Four push keys are needed on top of an outdoor machine, over a circuit board that must stay dry under a hose (IP66).

Take the centre of the round cap as datum, with z = 0 on the board's upper face. The cap's roof runs from z = 7.6 to 10.1 mm and has four holes of 11.6 mm at x = −27, −9, 9 and 27, y = −28. Under each hole a switch stands 5 mm high on the board.

The board is screwed up against bosses in the cap. Two of these, 7 mm across, stand at (0, −40) and (0, −15), so the space between them is yours. A finger presses each key by well under a millimetre, thousands of times, in sun and frost. We build 50,000 machines a year.

One silicone moulding makes all four keys and their seal, so there is a single joint to keep tight instead of four. Silicone stays springy in frost and sun.

Its rim is 72 × 16 mm with walls 2 mm wide, and fits between the two bosses. With a 0.45 mm bead on top it is 8.5 mm high in a gap of 7.6, so screwing down the board squeezes it by 0.9 mm. The bead concentrates that pressure in a narrow line against the cap.

A web 0.5 mm thick spans the rim under the roof and bends when a key is pressed. The keys are 8 mm across, because the rim is 12 mm wide inside at its foot but only 11.7 at the web. Keys of 11 mm, to suit holes of 11.6, would leave a strip of only 0.4 mm before and behind each key. They would be stiff, and each press would strain that strip hard. With keys of 8 mm the strip is 1.9 mm wide, nearly four times its thickness. The cap's designer is asked to make the four holes 8.6 mm instead of 11.6, so that the keys are 0.3 clear all round.

Under each key, a 4 mm plunger ends 0.35 mm above its switch once the board is screwed down, so that squeezing the rim doesn't press the switch. The squeeze is 0.9 / 8.5 = 11% of the height, so the bead still stands 0.4 mm high and holds the web that far below the roof. Without an allowance for this, the plungers would touch their switches, and the keys would end 0.4 mm below the cap's top. The model has the web up against the roof, so there the plungers end 0.35 + 0.4 = 0.75 mm above the switches. The keys are 2.5 + 0.4 = 2.9 mm high, and lie flush when the web has sunk.

The model, in CadQuery:

```python
"""Keypad. x and y start at the cap's centre; the board's upper face lies at z = 279.6, not at 0."""

import math
import cadquery as cq

HEIGHT = 289.7
DISPLAY_BOARD_Z = 278
KEYS = [(x, -28) for x in (-27, -9, 9, 27)]
KEY_D = 8  # for holes of 8.6 in the cap
SWITCH_H = 5
KEYPAD_SQUEEZE = 0.9
WEB_T = 0.5
WEB_SINK = 0.4  # the squeezed bead holds the web this far below the cap's roof
BOARD_T = 1.6
UP = (0, 0, 1)
DOWN = (0, 0, -1)


def peg(at, d, length, way=UP, draft=0.0):
    """A round feature from at along way, d across at its start; it narrows by the draft."""
    end_r = d / 2 - length * math.tan(math.radians(draft))
    return cq.Solid.makeCone(d / 2, end_r, length, cq.Vector(*at), cq.Vector(*way))


def oblong(by, r):
    """A rounded outline that reaches by past the outer keys' centres in x, and 1 less in y."""
    length = KEYS[-1][0] - KEYS[0][0] + 2 * by
    return cq.Sketch().rect(length, 2 * (by - 1)).vertices().fillet(r)


def level(z):
    """A workplane at height z, centred on the row of keys."""
    return cq.Workplane("XY", origin=(0, KEYS[0][1], z))


web, board = HEIGHT - 2.5, DISPLAY_BOARD_Z + BOARD_T
foot = board - KEYPAD_SQUEEZE / 2  # the rim is squeezed between the board and the cap, with a bead on top

inset = (web - foot) * math.tan(math.radians(1))
keypad = level(foot).placeSketch(
    oblong(9 - inset, 4 - inset),
    oblong(9, 4).moved(cq.Location(cq.Vector(0, 0, web - foot))),
).loft()
keypad = keypad.cut(level(foot).placeSketch(oblong(7, 2)).extrude(web - WEB_T - foot, taper=1))


def bead(by):
    return level(web).placeSketch(oblong(by, by - 5)).extrude(KEYPAD_SQUEEZE / 2)


keypad = keypad.union(bead(8.7).cut(bead(7.3)))
for x, y in KEYS:
    keypad = keypad.union(cq.Workplane(obj=peg((x, y, web), KEY_D, 2.5 + WEB_SINK, UP, 2)))
    keypad = keypad.union(
        cq.Workplane(obj=peg((x, y, web - WEB_T), 4, web - WEB_T - board - SWITCH_H - 0.35 - WEB_SINK, DOWN, 2))
    )

result = keypad
```
